Across the front of a bolting rig's platform lie two hollow beams, one on the other. Out of each, a square slide runs sideways with a drill mast on its end. This part is one such beam.

- Datum: the platform's middle. End plates are welded on at x = ±620.
- The slide is 127 square outside and must pass with at least 2.5 clear all round.
- A bronze shoe on the slide's inner end, 38 long, runs on the beam's inside and is milled to suit it. A notch in it, 13 wide and 2.5 deep, lets a weld seam pass: in the middle of its top in the upper beam, of its underside in the lower one. With the slide right out it presses on one wall with 83 kN, 217 from the middle.
- The two beams together may be 320 high.
- Mast mounts and the platform are welded to the outside.
- 60 a year, in wet coal dust.

The beam is both a structural member and the track for a shoe, so a standard square tube suits it: straight inside, flat outside for welding, and only sawn to length.

A 152.4 mm tube with a 9.5 mm wall is 133.4 mm inside. That leaves 3.2 mm round the 127 mm slide. Two tubes stack to 304.8 mm, within the 320 allowed.

Welded tube has a bead inside, along its seam. The shoe's notch would pass one 2.5 mm high, but that would leave the slide only 0.7 mm, short of the 2.5 it needs. A standard tube may also come out narrower, with a bore of about 131 mm at the limits of its size and wall. So the tube must be ordered with the seam in the middle of a wall, the inside bead trimmed to 0.25 mm at most and the bore at least 132.5 mm: (132.5 − 127) / 2 − 0.25 = 2.5 mm. Each tube is measured before it is welded in, and a narrower one is not used. It is welded in with the seam in line with the notch: on top in the upper beam, underneath in the lower one.

The shoe is as wide as the bore, so its 83 kN goes mostly into the two walls beside it. Over the shoe's 38 mm length that is 83,000 / (2 × 9.5 × 38) = 115 MPa, comfortable for S355.

The inside isn't machined. Tube varies a little, and the shoe is fitted to each one. The length of 1,240 mm brings both ends flush against the end plates.

The part in OpenSCAD (millimetres):

```openscad
// Beam tube.

$fn = 96;

BEAM = 152.4;
BEAM_WALL = 9.525;
BEAM_X = 620;
BEAM_RADIUS = 16;

module rounded_square(w, h, radius) {
    offset(r = radius)
        square([w - 2 * radius, h - 2 * radius], center = true);
}

module box_section(w, h, wall, radius) {
    difference() {
        rounded_square(w, h, radius);
        rounded_square(w - 2 * wall, h - 2 * wall, radius - wall);
    }
}

rotate([90, 0, 90])
    linear_extrude(height = 2 * BEAM_X, center = true)
        box_section(BEAM, BEAM, BEAM_WALL, BEAM_RADIUS);
```
